Each of two belt idlers at the top of a robot's mast turns on a pair of 6004 bearings (20 x 42 x 12 mm, inner ring 27 mm over its shoulder). They sit on a fixed 19.98 mm axle between two cheeks that are 60.5 mm apart. The bearings' outer rings rest against a 12.0 mm wide land inside the idler. An M8 screw in the axle's end clamps everything between the cheeks with up to 16 kN. Something has to fill the three gaps along the axle, one between the bearings and one at each end, so that the clamping force never loads the balls. With three gaps per idler we need 3,000 pieces a year, preferably all the same.

The clamping force must run from inner ring to inner ring. If the middle gap's filler were shorter than the 12.0 mm land, the screw would squeeze the inner rings towards each other and press on the balls. I make it 12.1 mm, so it always bears first.

The same length suits both outer gaps. Three spacers and two bearings add up to 60.3 mm between cheeks 60.5 mm apart, and the screw draws the cheeks in by the last 0.2 mm. One part therefore serves all three places and can't be mixed up.

It is a plain ring, turned and parted from C45 bar and blackened. The 20.2 mm bore slides over the axle. The 26 mm outside stays within the inner ring's 27 mm shoulder, clear of everything that turns. Its section is 210 mm², so 16 kN presses it to 76 MPa.

The part in CadQuery (millimetres):

```python
"""Idler spacer."""

import cadquery as cq

IDLER_AXLE = 20
IDLER_SPACER = 12.1  # three to an idler; the middle one is 0.1 longer than the idler's land, so that the screw's force passes by the balls


def make_idler_spacer():
    return (
        cq.Workplane("XY")
        .circle(26 / 2)
        .circle((IDLER_AXLE + 0.2) / 2)
        .extrude(IDLER_SPACER)
    )


result = make_idler_spacer()
```
